- The shaft carries the overhung frame of a swing picker and turns it up to 90 degrees to either side.
- Datum: front face of the front bearing, x = 0; the frame lies toward -x.
- Front bearing: bore 35, x = 0 to 17. Rear bearing: bore 30, x = 133 to 149. A spacer tube of 36 mm bore stands between their inner rings.
- Bearing nut M30 x 1.5, 7 mm wide, from x = 149.
- Lip seal for 50 mm, x = -14.5 to -6.5.
- Frame block: bore 35, x = -67 to -16, key 10 x 8 x 36 centred at x = -41.5.
- Lever: bore 28, x = 206 to 236, key 8 x 7 x 22 in the middle, on the opposite side from the first.
- Bending 320 N m at the front bearing; torque up to 160 N m from lever to block.

Everything here is round and on one axis, so I turn it from C45 and grind the journals and the seal's land in one set-up.

The diameters step down from the 50 mm land toward the lever. The front bearing, spacer and rear bearing can then slide on from that end against one shoulder, and the nut clamps the stack. Both journals are 0.01 mm over the bearings' bores, for a light press.

Between the bearings the shaft is relieved to 33 mm. Just behind the front one the bending is about 285 N m, or 81 MPa; with 23 MPa of shear the combined stress is 90 MPa, modest for this steel. The frame's keyseat comes to much the same before its notch is counted; the 28 mm end sees 37 MPa of shear.

The keyseats are 5 and 4 mm deep and closed at both ends, so the keys can't wander. Chamfers at the ends guide block and lever on.

The part in CadQuery (millimetres):

```python
"""Swing shaft. Along z, which is the brief's x less 67: the front bearing's front face lies at z = -67. The keyseats face the program's own +x and -x."""

import cadquery as cq

FRONT_BEARING, FRONT_BEARING_X = (35, 72, 17), -67  # 6207
REAR_BEARING, REAR_BEARING_X = (30, 62, 16), 66  # 6206
JOURNAL_FIT = 0.01
SEAL = (50, 80, 8)
SHAFT_X, SHAFT_ROOT_D, SHAFT_LEVER_D = (-134, 169), 35, 28
ROOT_KEY, LEVER_KEY = (10, 8, 36, 5), (8, 7, 22, 4)  # DIN 6885 A: width, height, length, depth in the shaft
LEVER_X = 154
ROOT_X = (-134, -76)
ROOT_RECESS_X = -83


def turned(profile):
    """A profile of (diameter, z), revolved about z."""
    return cq.Workplane("XZ").polyline([(d / 2, z) for d, z in profile]).close().revolve(360, (0, 0, 0), (0, 1, 0))


ROOT_KEY_X = (ROOT_X[0] + ROOT_RECESS_X) / 2
SHAFT_RELIEF = (REAR_BEARING_X + REAR_BEARING[2] - 2, REAR_BEARING_X + REAR_BEARING[2] + 0.5)
SHAFT_THREAD = (SHAFT_RELIEF[1], REAR_BEARING_X + REAR_BEARING[2] + 11)


def shaft_profile(stock=0):
    """Diameter and place along the axis, with any stock on the journals and the seal's land."""
    root, lever, land, nut_d = SHAFT_ROOT_D - 0.02, SHAFT_LEVER_D - 0.02, SEAL[0] + stock, REAR_BEARING[0]
    front, rear, past = FRONT_BEARING[0] + JOURNAL_FIT + stock, REAR_BEARING[0] + JOURNAL_FIT + stock, FRONT_BEARING_X + FRONT_BEARING[2]
    return [(0, SHAFT_X[0]), (root - 2, SHAFT_X[0]), (root, SHAFT_X[0] + 1), (root, ROOT_RECESS_X), (land - 2, ROOT_RECESS_X), (land, ROOT_RECESS_X + 2),
            (land, FRONT_BEARING_X - 3), (44, FRONT_BEARING_X - 3), (44, FRONT_BEARING_X), (front, FRONT_BEARING_X), (front, past + 4), (33, past + 6),
            (33, REAR_BEARING_X - 4), (rear, REAR_BEARING_X - 2), (rear, SHAFT_RELIEF[0]), (lever, SHAFT_RELIEF[0]), (lever, SHAFT_RELIEF[1]), (nut_d, SHAFT_RELIEF[1]),
            (nut_d, SHAFT_THREAD[1] - 1), (lever, SHAFT_THREAD[1]), (lever, SHAFT_X[1] - 1), (lever - 2, SHAFT_X[1]), (0, SHAFT_X[1])]


shaft = turned(shaft_profile())
for (width, _, length, depth), d, at, way in ((ROOT_KEY, SHAFT_ROOT_D, ROOT_KEY_X, 1), (LEVER_KEY, SHAFT_LEVER_D, LEVER_X, -1)):
    seat = cq.Plane(origin=(way * (d / 2 - depth), 0, at), xDir=(0, 0, 1), normal=(way, 0, 0))
    shaft = shaft.cut(cq.Workplane(seat).slot2D(length, width).extrude(depth + 1))

result = shaft
```
